Six rods of a delta robot meet at one small moving body, which carries the tool. That body is your part. It is accelerated at up to 10 g, so keep it light.

Datum: its centre, with x along the gripper's jaws. The rods' balls lie at mid-thickness in three pairs, at 60°, 180° and 300°. Each pair's midpoint is 50 mm out, and its balls are 100 mm apart, square to that direction. Every ball sits on a stud whose shoulder, 11 mm wide, seats 28 mm from the ball; an M8 thread of 16 mm follows.

The underside is a tool face to ISO 9409-1-31.5-4-M5: pilot 20 mm, four M5 on 31.5 mm at 45°, and a 5 mm pin at 90°. Two M5 cap screws in the tool, at x ±22 mm, are tightened from above; their heads are 8.5 mm wide.

Each ball loads its stud with up to 300 N. Dry air, 20 a year.

Three short arms from a common middle put metal only where the studs and the tool need it. Each arm is 44 mm wide, because 100 - 2 x 28 = 44 mm places the stud seats directly on its sides. Curves of 40 mm radius join the arms without sharp inner corners.

Thickness follows from the studs: 14 mm leaves 3 mm of metal above and below an M8 thread. Opposite threads share one axis, so their core holes meet and are drilled in one jig.

The 20 mm pilot, the M5 threads and the pin's hole go right through, as straight holes are the quickest to make and carry no extra mass. Two 9 mm holes let the tool's cap screws and their key pass from above. Six 12 mm windows inside the stud threads take out more weight.

It is milled from 6061 from the tool's side, faced, and anodised. At 20 a year no tooling for a casting would pay.

CAD program (CadQuery, mm):

```python
"""Platform."""

import math
import cadquery as cq

STATIONS = (210, 330, 90)  # azimuths of the robot's own three arms, in its axes; this part's x is turned from the robot's by TOOL_TURN
PLATFORM_R = 50
DOWEL_FIT = 0.02
SEAT_W = 44  # between the seats of two ball studs
STUD_M = 8
STUD_THREAD = 16
PLATFORM_T, PLATFORM_TIP, PLATFORM_BLEND, PLATFORM_TIP_R, PLATFORM_WINDOW, PLATFORM_WINDOW_R = 14, 8, 40, 2, 12, 36
TOOL_PCD = 31.5
TOOL_PILOT = 20
TOOL_PIN = 5
TOOL_TURN = 30
GRIPPER_SCREW_X = 22
CLEAR = {3: 3.4, 4: 4.5, 5: 5.5, 6: 6.6, 8: 9, 10: 11, 12: 13.5}  # clearance holes
PITCH = {3: 0.5, 4: 0.7, 5: 0.8, 6: 1, 8: 1.25, 10: 1.5, 12: 1.75, 16: 2}
EDGE = 0.5


def polar(r, angle):
    return r * math.cos(math.radians(angle)), r * math.sin(math.radians(angle))


def circle_of(d, count, start=0):
    return [polar(d / 2, start + 360 * k / count) for k in range(count)]


def turned(x, y, angle):
    c, s = polar(1, angle)
    return x * c - y * s, x * s + y * c


def core(d):
    return round(d - PITCH[d] + 0.01, 1)


TOOL_SCREWS = circle_of(TOOL_PCD, 4, 45)
TOOL_PIN_AT = (0, TOOL_PCD / 2)
GRIPPER_SCREWS = [(-GRIPPER_SCREW_X, 0), (GRIPPER_SCREW_X, 0)]
PLATFORM_ARMS = [a - TOOL_TURN for a in STATIONS]
STUD_DEPTH = STUD_THREAD + 2.5  # the core holes of two studs meet


def platform_outline():
    reach = PLATFORM_R + PLATFORM_TIP
    points = []
    for a in PLATFORM_ARMS:
        points += [
            turned(reach, -SEAT_W / 2, a),
            turned(reach, SEAT_W / 2, a),
            polar(SEAT_W / 2 / math.sin(math.radians(60)), a + 60),  # the corner between two arms
        ]
    return points


def from_axis(edge):
    return math.hypot(edge.Center().x, edge.Center().y)


PLATFORM_WINDOWS = [turned(PLATFORM_WINDOW_R, s * 11, a) for a in PLATFORM_ARMS for s in (-1, 1)]

platform = (
    cq.Workplane("XY")
    .polyline(platform_outline())
    .close()
    .extrude(PLATFORM_T / 2, both=True)
    .edges("|Z")
    .filter(lambda e: from_axis(e) > PLATFORM_R)
    .fillet(PLATFORM_TIP_R)
    .edges("|Z")
    .filter(lambda e: from_axis(e) < PLATFORM_R)
    .fillet(PLATFORM_BLEND)
    .faces(">Z")
    .workplane(origin=(0, 0, 0))
    .hole(TOOL_PILOT)
    .faces("<Z")
    .edges(cq.selectors.NearestToPointSelector((0, 0, -PLATFORM_T / 2)))
    .chamfer(EDGE)
)
for points, d in ((TOOL_SCREWS, 5), ([TOOL_PIN_AT], TOOL_PIN - DOWEL_FIT), (GRIPPER_SCREWS, CLEAR[8]), (PLATFORM_WINDOWS, PLATFORM_WINDOW)):
    platform = platform.faces(">Z").workplane(origin=(0, 0, 0)).pushPoints(points).hole(d)

# the two threads of an arm and their common core hole, along y
threads = (
    cq.Workplane("XZ", origin=(PLATFORM_R, SEAT_W / 2, 0))
    .circle(STUD_M / 2)
    .extrude(STUD_DEPTH)
    .mirror("XZ", union=True)
)
studs = (
    cq.Workplane("XZ", origin=(PLATFORM_R, 0, 0))
    .circle(core(STUD_M) / 2)
    .extrude(SEAT_W / 2, both=True)
    .union(threads)
)
for a in PLATFORM_ARMS:
    platform = platform.cut(studs.rotate((0, 0, 0), (0, 0, 1), a))

result = platform
```
